Near its front pin, a floor jack's lift arm is two upright cheeks of 5 mm structural steel with their inner faces 34 mm apart. They need a member between them at the top to make a closed section with the plate below.

Take the pin's axis as datum. The cheeks' top edges are level at 16.5 mm above it, and the saddle bracket passes 20.5 mm above it. Around the pin, rings on the cheeks' inner faces and their welds take up a 15 mm radius. From 39 mm behind the pin, the arm's broad back takes over, at 21.5 mm above the pin and rising.

With the car on the saddle's front edge, the pull in your member just ahead of the back is about 39 kN. One per jack, 20,000 a year.

A flat plate does this, blanked from S355 so that it welds to the cheeks. It fills the 34 mm between them and lies flush with their top edges, 4 mm below the saddle bracket. At 4 mm thick it sees 39,000 / (34 x 4) = 290 MPa, against a yield of 355 MPa.

The length comes from its two ends. In front it starts 12 mm behind the pin. Its lower corner is then 17 mm from the pin's axis, so it clears the rings' welds by about 2 mm. At the rear it runs 25 mm on under the arm's back. The pull can then pass through the cheeks from one plate to the other over that overlap, instead of jumping across at one section. That makes 52 mm. The corners are rounded by 1 mm. It has no holes or bends, so one stroke of the press makes it.

The part in CadQuery (millimetres):

```python
"""Nose plate. x runs to the rear from its front edge, 12 mm behind the pin's axis; z = 0 is its underside, 12.5 mm above that axis."""

import cadquery as cq

CHEEK_IN = 17
WEB_T = 4
NOSE_PLATE_L = 52

result = (
    cq.Workplane("XY")
    .box(NOSE_PLATE_L, 2 * CHEEK_IN, WEB_T, centered=(False, True, False))
    .edges("|Z")
    .fillet(1)
)
```
